Oil mist and lint must stay out of a motor's encoder chamber, where a metal cover meets the flat rear shield. This part seals that joint. Datum: shaft axis, y up, in the plane of the joint.

- The cover's rim is a cross, 60 mm over all each way with arms 40 mm wide; outer corners R2.5, inner corners R4. It presses only with its wall, 2 mm thick at the arms' ends and 2.5 mm at their sides, and with a boss at each screw, whose inner faces lie 3 mm from the screw's axis.
- A round land on the shield, 52.9 mm across and 1.5 mm high, stands inside the joint.
- Four M3 screws cross the joint at (-16.5, 26) and its quarter turns. Their threads in the shield are blind.
- Clamped height 0.4 mm.
- A cable grommet's flat side rests on the seal at the top.
- Up to about 100 °C; 20,000 a year.

NBR stands oil, and a flat seal is simply cut from sheet on a steel-rule die. I take 0.5 mm sheet, which the joint squeezes by a fifth to 0.4 mm.

The outside follows the cover's rim. The inside is a 53 mm hole that drops over the land, which keeps the gasket centred while the cover goes on. The land is round and does not set the angle: first turn the gasket until each thread sits in the rounded corner of its opening. Wrong face up, it covers the threads. At the screws it is cut away to the outer edge instead of being pierced. That avoids thin bridges of rubber outside the holes, and the screws stand outside the sealing line. At least 2.6 mm of rubber remains between each screw's opening and the hole. The seal itself is narrower there: the cover's boss presses a band that is 3 - 1.7 = 1.3 mm wide at its narrowest.

CAD program (CadQuery, mm):

```python
"""Cover gasket."""

import cadquery as cq

GASKET_T = 0.5
LAND_D = 53
COVER_W = 60
COVER_LOBE = 40
COVER_LOBE_R = 2.5
COVER_CHANNEL_R = 4
COVER_SCREW_AT = (-16.5, 26)
M3_CLEAR = 3.4


def reach(edge):
    c = edge.Center()
    return max(abs(c.x), abs(c.y))


def cross(width, lobe, lobe_r, channel_r, thickness):
    """A square with a channel in each corner."""
    return (
        cq.Workplane("XY")
        .box(width, lobe, thickness, centered=(True, True, False))
        .union(cq.Workplane("XY").box(lobe, width, thickness, centered=(True, True, False)))
        .edges("|Z")
        .filter(lambda e: reach(e) < width / 2 - 0.1)
        .fillet(channel_r)
        .edges("|Z")
        .filter(lambda e: reach(e) > width / 2 - 0.1)
        .fillet(lobe_r)
    )


def screw_opening():
    x, y = COVER_SCREW_AT
    return (
        cq.Workplane("XY")
        .center(x - 1.5 * M3_CLEAR, y + 1.5 * M3_CLEAR)
        .rect(4 * M3_CLEAR, 4 * M3_CLEAR)
        .extrude(GASKET_T)
        .edges("|Z")
        .fillet(M3_CLEAR / 2)
    )


def gasket():
    """The cover's rim, open at each screw."""
    body = cross(COVER_W, COVER_LOBE, COVER_LOBE_R, COVER_CHANNEL_R, GASKET_T)
    opening = screw_opening()
    for k in range(4):
        body = body.cut(opening.rotate((0, 0, 0), (0, 0, 1), 90 * k))
    return body.cut(cq.Workplane("XY").circle(LAND_D / 2).extrude(GASKET_T))


result = gasket()
```
